- Gives a removable roof its hold-down threads.
- It sits upright in the roof's rim, an aluminium 6063-T6 box section 70 mm wide and 60 mm high with 4 mm walls. Its axis is 18 mm from the rim's inner face.
- An M12 bolt comes up from below and stands 24 mm into the rim, measured from its underside.
- The bolt must be undone from outside, with no one under the roof.
- Wind uplift: 2 kN at each bolt.
- Wet, outdoors.
- 54 a year.

A 4 mm wall is too thin for a lasting M12 thread, and a nut inside the box couldn't be reached. A solid sleeve welded into the rim supplies the thread.

The inner wall leaves 14 mm from the axis. A 22 mm bar takes 11 of that, clears the wall by 3 mm, and keeps 5 mm of metal round the thread. I use 6063-T6 like the rim, so it welds in without a second metal in the wet. It is 60 mm long, flush with both faces, so it can be welded to the upper and the lower wall.

The M12 thread enters from below and is 34 mm deep. The bolt fills 24 mm, twice its diameter, which suits aluminium, and 10 mm stay free so that it can't bottom. The 10.2 mm tapping hole runs right through. Sawing, drilling and tapping bar stock is enough.

The model, in CadQuery:

```python
"""Eave sleeve. Tapped from below, so that the dome is bolted down and freed from outside."""

import cadquery as cq

EAVE = (70, 60, 4, 0)
EAVE_SLEEVE_D = 22
EAVE_TAP = 34
EAVE_TAP_DRILL = 10.2

sleeve = (
    cq.Workplane("XY")
    .circle(EAVE_SLEEVE_D / 2)
    .circle(EAVE_TAP_DRILL / 2)
    .extrude(EAVE[1])
    .cut(cq.Workplane("XY").circle(12 / 2).extrude(EAVE_TAP))
)

result = sleeve
```
